Front of a half-rack, 3U pump controller. Positions are x/z from the centre line and the bench.

- At most 210 x 132.5, centred on 0/67. Rack screws M3 on 141 x 123.5.
- A 0.28 film is glued over the whole face, so nothing may stand out there.
- Frame behind, joined by M3 at ±90/24, ±90/68, -90/110, 90/95.
- Panel board 12 behind the face, M3 at -79/46, -57/24, -12/24, 12/52, 39/41.5, 79/41.5, 57/70, -46/70.
- It brings 3.5 key buttons at 3/31.5, 27/31.5, 49/31.5, 69/31.5, 29/51.5, 49/51.5, 69/51.5; square lamps, 5 wide, at -4/68, -4/57, -4/46, 25/68, 45/68; round lamps, 3 in diameter, at -3.5/36.5, 33.5/36.5; a 13 socket hole at -71/32; an 8.4 x 4 slider slot at 71.3/70.4.
- Display at 35/95: board 10 behind the face, M3 on 108 x 29; its bezel, 94 x 28, stands 9 forward of the board.
- Pull 108 N. 1,500 a year.

The film rules out screw heads on the face, so every fixing is pressed in flush from holes in the plate: six M3 studs for the frame, eight standoffs for the panel board and four for the display. That needs a sheet soft enough to flow round them and thick enough to hold them. I take 5052-H32 aluminium, 2.28 mm thick, laser-cut and painted. The laser cuts all the different openings in one setting without special punches.

The plate is 209.7 x 132.5 mm with 0.5 mm corners. Four 3.5 mm holes take the rack screws, 27 N each under the pull.

Key holes are 9 mm, well over the 3.5 mm buttons, so that a finger can bend the film into them. Lamp openings leave 0.3 mm all round. The display's opening is 95 x 29 mm, 0.5 mm larger on each side, because its bezel reaches into the plate.

The part in OpenSCAD (millimetres):

```openscad
// Front plate, drawn lying on its back: y is the height above the bench (the brief's z), and the face for the film is at z = PLATE_T.

$fn = 96;

M3 = 3;
STANDOFF_D = 4.2;
FOOT_H = 12;
PLATE_W = 209.7;
PLATE_H = 132.5;
PLATE_T = 2.28;
CASE_H = 110;
MIDDLE = FOOT_H + CASE_H / 2;
RACK_HOLE = 3.5;
RACK_PITCH = [141, 123.5];
DISPLAY_AT = [35, 95];
LCD_PITCH = [108, 29];
LCD_BEZEL = [94, 28];
KEYS_AT = [
    [3, 31.5],   // START
    [27, 31.5],  // STOP
    [49, 31.5],  // DOWN
    [69, 31.5],  // ENTER
    [29, 51.5],  // RESET
    [49, 51.5],  // UP
    [69, 51.5],  // SELECT
];
KEY_OPENING = 9;
LAMP = 5;
DOT = 3;
LAMPS = [
    [-4, 68],  // POWER
    [-4, 57],  // TEMP
    [-4, 46],  // NORMAL
    [25, 68],  // FAILURE
    [45, 68],  // REMOTE
];
DOTS = [
    [-3.5, 36.5],  // ACCEL
    [33.5, 36.5],  // BRAKE
];
SLIDER_AT = [71.3, 70.4];
SLIDER_SLOT = [8.4, 4];
LINK_AT = [-71, 32];
LINK_HOLE = 13;
PLATE_STUDS = [[-90, 24], [90, 24], [-90, 68], [90, 68], [-90, 110], [90, 95]];
PANEL_HOLES = [[-79, 46], [-57, 24], [-12, 24], [12, 52], [39, 41.5], [79, 41.5], [57, 70], [-46, 70]];
CORNER_R = 0.5;

function corners(at, pitch) =
    [for (i = [-1, 1], j = [-1, 1]) at + [i * pitch[0], j * pitch[1]] / 2];

module holes(d, points) {
    for (p = points) translate(p) circle(d = d);
}

module window(size, points) {
    for (p = points) translate(p) square(size, center = true);
}

module front_openings() {
    holes(RACK_HOLE, corners([0, MIDDLE], RACK_PITCH));
    holes(LINK_HOLE, [LINK_AT]);
    window(SLIDER_SLOT, [SLIDER_AT]);
}

module plate() {
    linear_extrude(PLATE_T)
        difference() {
            translate([0, MIDDLE])
                offset(r = CORNER_R) offset(delta = -CORNER_R)
                    square([PLATE_W, PLATE_H], center = true);
            front_openings();
            window(LCD_BEZEL + [1, 1], [DISPLAY_AT]);
            window([LAMP + 0.6, LAMP + 0.6], LAMPS);
            holes(DOT + 0.6, DOTS);
            holes(KEY_OPENING, KEYS_AT);
            holes(M3, PLATE_STUDS);
            holes(STANDOFF_D, concat(PANEL_HOLES, corners(DISPLAY_AT, LCD_PITCH)));
        }
}

plate();
```
